- Lower bearing of a post that slides inside a bench's front leg. It stops steel rubbing on steel, and rattle.
- The leg's bore is 67 × 27 mm, painted inside.
- The post is a 60 × 20 mm tube with a 57 × 17 mm bore. Datum: its square-cut lower end.
- A 4 mm spring pin, 24 mm long, passes through the post's 20 mm depth 8 mm above the datum. It stands out 2 mm on each side and must not touch the leg.
- Side force from the thigh pads: up to 1 kN, on the wide faces.
- The post is moved by hand between sets. No grease.
- 20,000 a year.

Polypropylene slides dry on paint, and a moulding gives the head and the shank in one piece.

The head sits below the post's end and measures 66.2 × 26.2 mm, which leaves 0.4 mm to the leg on every side. That is wider than the 24 mm spring pin, so the head touches first and keeps the pin's ends off the paint. It is 3.5 mm thick. Over 60 mm of width, 1 kN presses on it with about 5 MPa, which is light for the plastic.

The shank goes 16 mm up into the post, 0.1 mm clear of the bore on each side. It is hollow and open at the top, which keeps the walls thin and even enough to mould well. Outside and core have draft.

The 4 mm hole is drilled through the shank's middle after moulding, which saves a slide in the mould.

The model, in CadQuery:

```python
"""Glide. Pinned into the post's lower end at z = 0, it runs in the leg. z points down, out of the post."""

import cadquery as cq

FRONT_TUBE = (70, 30, 1.5)
POST_TUBE = (60, 20, 1.5)
PLASTIC = 2.5
DRAFT = 1
GLIDE_L = 16
SLIDE_PLAY = 0.4
SPRING_PIN = (4, 0.8, 24)  # ISO 8752: diameter, wall, length


def slice_of(tube, inset, radius=None):
    """The outline of a box tube, set in by inset."""
    return (
        cq.Sketch()
        .rect(tube[1] - 2 * inset, tube[0] - 2 * inset)
        .vertices()
        .fillet(radius or 2 * tube[2] - inset)
    )


head = (
    cq.Workplane("XY")
    .placeSketch(slice_of(FRONT_TUBE, FRONT_TUBE[2] + SLIDE_PLAY))
    .extrude(PLASTIC + 1, taper=DRAFT)
)

plug = (
    cq.Workplane("XY")
    .placeSketch(slice_of(POST_TUBE, POST_TUBE[2] + 0.1))
    .extrude(GLIDE_L, taper=DRAFT / 2)
    .mirror("XY")
)

pocket = (
    cq.Workplane("XY", origin=(0, 0, -GLIDE_L))
    .placeSketch(slice_of(POST_TUBE, POST_TUBE[2] + 2, 1))
    .extrude(GLIDE_L, taper=DRAFT)
    .faces(">Z")
    .edges()
    .fillet(0.6)
)

pin_hole = (
    cq.Workplane("YZ", origin=(0, 0, -GLIDE_L / 2))
    .circle(SPRING_PIN[0] / 2)
    .extrude(POST_TUBE[1] / 2, both=True)
)

result = head.union(plug).cut(pocket).cut(pin_hole)
```
